- Four of these hold a caster's steel plate 10 mm below a robot car's deck; 80,000 a year.
- Upper neighbour: acrylic deck, 3 mm thick, with a 3.2 mm hole.
- Lower neighbour: steel plate, 1 mm thick, with a 3.4 mm hole.
- The kit holds M3 nuts, 2.4 mm high, and M3 × 5 screws.
- As the caster swings round, one post sees up to 3 N of push and 0.5 N of pull.
- Buyers fix it to the deck indoors with a small spanner, and may take it apart again.

The loads are tiny, so handling and threads decide. Hexagon bar gives the spanner its grip without a second operation, and free-cutting brass C360 turns and taps fast, which counts at 80,000 a year.

The body is 4.8 mm across flats and 10 mm long. On top is a 6 mm M3 stud: 3 mm for the deck, 2.4 for the nut, 0.6 to spare. A 2.3 mm neck at its root gives the thread somewhere to end, so the shoulder seats flat on the acrylic. Below is an M3 thread 5.5 mm deep; the screw uses 4 mm of it.

The shoulder bears on a ring only 4.6 mm outside and 3.2 inside, 8.6 mm². That is ample for 3 N, but a nut pulled up hard can mark or crack the deck, so it should be tightened lightly.

CAD program (CadQuery, mm):

```python
"""Caster post."""

import math
import cadquery as cq

POST_FLATS = 4.8
POST_CHAMFER = 0.3
CASTER_POST_L = 10
CASTER_STUD_L = 6
CASTER_POST_THREAD = 5.5
RELIEF_D, RELIEF_W = 2.3, 1.1


def slope(degrees):
    return math.tan(math.radians(degrees))


def hexagon(flats, length, bevel):
    """A length of hexagon bar, its corners turned off at both ends."""
    r = flats / 2 - 0.1
    turned = (
        cq.Workplane("XZ")
        .polyline([(0, 0), (r, 0), (r + 2 * bevel, 2 * bevel), (r + 2 * bevel, length - 2 * bevel), (r, length), (0, length)])
        .close()
        .revolve(360, (0, 0), (0, 1))
    )
    return (
        cq.Workplane("XY")
        .polygon(6, flats / math.cos(math.radians(30)))
        .extrude(length)
        .intersect(turned)
    )


def tapped_hole(depth):
    """An M3 thread from z = 0 up, and the tap drill's hole beyond it."""
    drill, run_out = 2.5, 1.5
    return (
        cq.Workplane("XZ")
        .polyline([(0, 0), (1.5, 0), (1.5, depth), (drill / 2, depth), (drill / 2, depth + run_out), (0, depth + run_out + drill / 2 / slope(59))])
        .close()
        .revolve(360, (0, 0), (0, 1))
    )


post = (
    hexagon(POST_FLATS, CASTER_POST_L, POST_CHAMFER)
    .union(cq.Workplane("XY", origin=(0, 0, CASTER_POST_L)).circle(RELIEF_D / 2).extrude(RELIEF_W))
    .union(cq.Workplane("XY", origin=(0, 0, CASTER_POST_L + RELIEF_W)).circle(1.5).extrude(CASTER_STUD_L - RELIEF_W))
    .faces(">Z")
    .edges()
    .chamfer(POST_CHAMFER)
    .cut(tapped_hole(CASTER_POST_THREAD))
)

result = post
```
